- Front armour of a small sumo robot: it turns rivals upward and shields sensors and electronics.
- Datum: x from the middle, y back from the front edge, z up from the floor.
- Side walls, outer faces at x ±48.5, carry it on two faces, at 50° and above that at 25°. M2.5 inserts at x ±45.5: y 27.4, z 16.9 (50° face) and y 47, z 36 (25° face).
- Blade: its rear edge is at y 21.7, z 12.5. The cover should start under it, behind the blade's seat at y 18.5.
- Props, 5 wide at x ±15, touch the underside from y 21.5 to 33.
- Three infrared sensors need a clear view at z 16.4: one at x 0, y 34.5, looking ahead; two at x ±24.5, y 38, turned 30° outward. Each has two eyes, 8.6 apart.
- Terminals along the controller's front edge, close behind, reach z 42.
- Rams: 50 N on the slope at a prop, or rearward at z 41.
- 200 a year.

Rams call for a tough skin, and 200 a year for no tooling, so the cover is 1.2 mm steel sheet, DC01, cut by laser, bent on a brake and powder coated.

The slope follows the walls at 50° and tucks 2 mm under the blade, so that the two overlap. At the knee the middle turns up by 30° into a lip that ends 48 mm high, while two narrow strips turn down by 25° onto the walls. Slits 1 mm wide part them and end just before the bends, so each leg bends on its own.

The three windows are 20.4 wide at the foot. Between them stand tongues 10.6 wide, which rest on the props.

The lip also stiffens the span between the screws. Lip and slope form an angle of about 18 mm³; 50 N in the middle of 91 mm gives 1,140 N mm, or 63 MPa. DC01 yields at 140 MPa or more, so the lip springs back.

The model, in build123d:

```python
"""Cover. The slope lies in the xy plane, with its outer face up.

In the robot it is tilted up by 50 degrees, and the origin, on its underside, lies at y 23.1, z 11.7.
"""

from math import cos, radians, sin, tan
from build123d import *

def step(point, angle, length):
    """The point (y, z) that lies length further on, at angle above the level."""
    return point[0] + length * cos(radians(angle)), point[1] + length * sin(radians(angle))


def both(*points):
    """Each point on the left and on the right."""
    return [(side * x, *rest) for x, *rest in points for side in SIDES]


SIDES = (-1, 1)
WIDTH = 97
M25_CLEAR = 2.9
COVER_T, BEND_R = 1.2, 2
COVER_ANGLE, LIP_ANGLE, STRIP_ANGLE = 50, 80, 25
COVER_TUCK = 4  # down the slope from y = 0; the last 2 mm, seen from above, lie under the blade
KNEE_AT, SLIT_AT, SLIT_W = 28.5, 27.3, 1
LIP_W, LIP_L, STRIP_L, CORNER_R = 82.6, 14, 18, 1
WINDOW_FROM, WINDOW_TO = -0.5, 12.8
WINDOW_W, WINDOW_PITCH, WINDOW_LEAN = 20.4, 31, 2.1
COVER_SCREW_X, LOW_SCREW_AT, TOP_SCREW_AT = 45.5, 6.8, 6.6


def on_slope(point, angle, x=0):
    return Location((x, *point), (angle, 0, 0))


def bend_start(turn):
    """Where the cover leaves its slope for a bend of that many degrees, upward if positive."""
    return KNEE_AT - (BEND_R + COVER_T * (turn < 0)) * tan(radians(abs(turn) / 2))


def cover_leg(turn, length):
    """The section of the lip or a strip, from the end of the slits on."""
    way, start = (1 if turn > 0 else -1), bend_start(turn)
    centre = (start, COVER_T / 2 + way * (BEND_R + COVER_T / 2))
    with BuildSketch() as section:
        with BuildLine():
            ends = []
            for radius in (BEND_R, BEND_R + COVER_T):
                arc = [step(centre, part * turn - way * 90, radius) for part in (0, 0.5, 1)]
                ends.append(((SLIT_AT, arc[0][1]), step(arc[2], turn, length - (KNEE_AT - start))))
                Line(ends[-1][0], arc[0])
                ThreePointArc(*arc)
                Line(arc[2], ends[-1][1])
            for inner, outer in zip(*ends):
                Line(inner, outer)
        make_face()
    return section.sketch


def cover_windows():
    half = WINDOW_W / 2
    with BuildSketch() as windows:
        Polygon((-half, WINDOW_FROM), (half, WINDOW_FROM), (half - WINDOW_LEAN, WINDOW_TO), (WINDOW_LEAN - half, WINDOW_TO), align=None)
        for side in SIDES:
            low, high = side * WINDOW_PITCH, side * (WINDOW_PITCH - WINDOW_LEAN)
            Polygon((low - half, WINDOW_FROM), (low + half, WINDOW_FROM), (high + half, WINDOW_TO), (high - half, WINDOW_TO), align=None)
    return windows.sketch


strip_turn, strip_w = STRIP_ANGLE - COVER_ANGLE, (WIDTH - LIP_W) / 2 - SLIT_W
strip = on_slope((KNEE_AT, COVER_T), strip_turn)
with BuildPart() as cover:
    with BuildSketch():
        with Locations((0, -COVER_TUCK)):
            Rectangle(WIDTH, COVER_TUCK + SLIT_AT, align=(Align.CENTER, Align.MIN))
        add(cover_windows(), mode=Mode.SUBTRACT)
    extrude(amount=COVER_T)
    extrude(Plane.YZ * cover_leg(LIP_ANGLE - COVER_ANGLE, LIP_L), amount=LIP_W / 2, both=True)
    for side in SIDES:
        extrude(Plane.YZ.offset(side * (WIDTH - strip_w) / 2) * cover_leg(strip_turn, STRIP_L), amount=strip_w / 2, both=True)
    fillet(cover.edges().filter_by(Axis((0, 0, 0), Plane(strip).z_dir)).group_by(Axis.Y)[-1], CORNER_R)
    with Locations(*both((COVER_SCREW_X, LOW_SCREW_AT, COVER_T)), *[strip * Pos(side * COVER_SCREW_X, TOP_SCREW_AT) for side in SIDES]):
        Hole(M25_CLEAR / 2, COVER_T)

result = cover.part
```
